A thin control aerial lies across the nose of a racing quadcopter, tucked under its front arms. Two holders support it, one on each front post. Datum for one holder: the post's axis and the upper face of the plate it stands on; "ahead" is toward the nose.

- The post is 5 mm in diameter, knurled, and rises 25 mm. The holder is pushed on from its top end.
- The plate is 2 mm thick and ends 4.2 mm ahead of the axis.
- The aerial is a straight 3 mm rod running sideways, 8 to 9 mm ahead of the axis. The arms' undersides are 7 mm below datum, and the rod lies directly beneath them.
- The holder may stand turned by 10° from straight ahead.
- Crash jolts on the rod reach about 1 N.
- It must bend rather than break when it hits the ground.
- 1,000 a year.

The holder has to reach past the plate's end and down below the arms, in the path of every hard landing. A flexible TPU moulding survives there, and can grip the post without a screw.

Its collar is 7.4 mm high with a 4.8 mm bore, stretched 0.2 mm over the 5 mm post so that the knurl bites. A 0.3 mm lead-in at the bottom helps it start.

From the collar a flat ear 2.2 mm thick curves forward and down. Its heel begins 4.5 mm ahead of the axis, leaving 0.3 mm to the plate's end, and it just clears that end when turned 10°.

The aerial hole is centred 8.6 mm ahead and 8.5 mm down: 7 mm to the arms plus half the rod. It is 4.6 mm across, so even with the ear turned 10° about 4.1 mm stays open for the 3 mm rod. About 1.2 mm of material surrounds the hole at the tip, enough for 1 N.

The model, in CadQuery:

```python
"""Antenna ear."""

import math

import cadquery as cq

LEAD_IN = 0.3
ARM_T = 5.0
PLATE_T = 2.0
BATTERY_PAD_T = 3.0  # the levels that follow count up from this pad's underside; DECK_Z is the datum face
BOTTOM_Z = BATTERY_PAD_T
ARM_Z = BOTTOM_Z + PLATE_T
MIDDLE_Z = ARM_Z + ARM_T
DECK_Z = MIDDLE_Z + PLATE_T
POST_X = 26.0
END_X = 30.2
POST_D = 5.0
SOFT_PLAY = 0.3  # between a mount and what it must clear
SQUEEZE = 0.2  # a seat is this much under what it grips
COLLAR_D, COLLAR_BORE = 7.8, POST_D - SQUEEZE
EAR_T, EAR_COLLAR_H = 2.2, 7.4
T_ANTENNA_D = 3.0  # the 915 MHz T antenna lies through both ears and passes straight under the front arms
EAR_HOLE, EAR_HOLE_D, EAR_TIP_R = (-8.6, ARM_Z - T_ANTENNA_D / 2 - DECK_Z), 4.6, 3.5
EAR_CROWN_X, EAR_FRONT = -7.6, (-13.6, -1.5)
EAR_THROAT, EAR_HEEL = (-5.5, -3.6), (POST_X - END_X - SOFT_PLAY, 0)  # the heel clears the middle plate's end
EAR_TIP_ANGLES = (210, 270, 370)
UNDERSIDE = cq.Plane(origin=(0, 0, 0), xDir=(1, 0, 0), normal=(0, 0, -1))

tip = [
    (
        EAR_HOLE[0] + EAR_TIP_R * math.cos(math.radians(angle)),
        EAR_HOLE[1] + EAR_TIP_R * math.sin(math.radians(angle)),
    )
    for angle in EAR_TIP_ANGLES
]
collar = cq.Workplane("XY").circle(COLLAR_D / 2).extrude(EAR_COLLAR_H)
ear = (
    cq.Workplane("XZ")
    .moveTo(*EAR_HEEL)
    .lineTo(0, 0)
    .lineTo(0, EAR_COLLAR_H)
    .lineTo(EAR_CROWN_X, EAR_COLLAR_H)
    .threePointArc(EAR_FRONT, tip[0])
    .threePointArc(tip[1], tip[2])
    .threePointArc(EAR_THROAT, EAR_HEEL)
    .close()
    .moveTo(*EAR_HOLE)
    .circle(EAR_HOLE_D / 2)
    .extrude(EAR_T / 2, both=True)
    .union(collar)
    .copyWorkplane(cq.Workplane(UNDERSIDE))
    .cskHole(COLLAR_BORE, COLLAR_BORE + 2 * LEAD_IN, 90)
)

result = ear
```
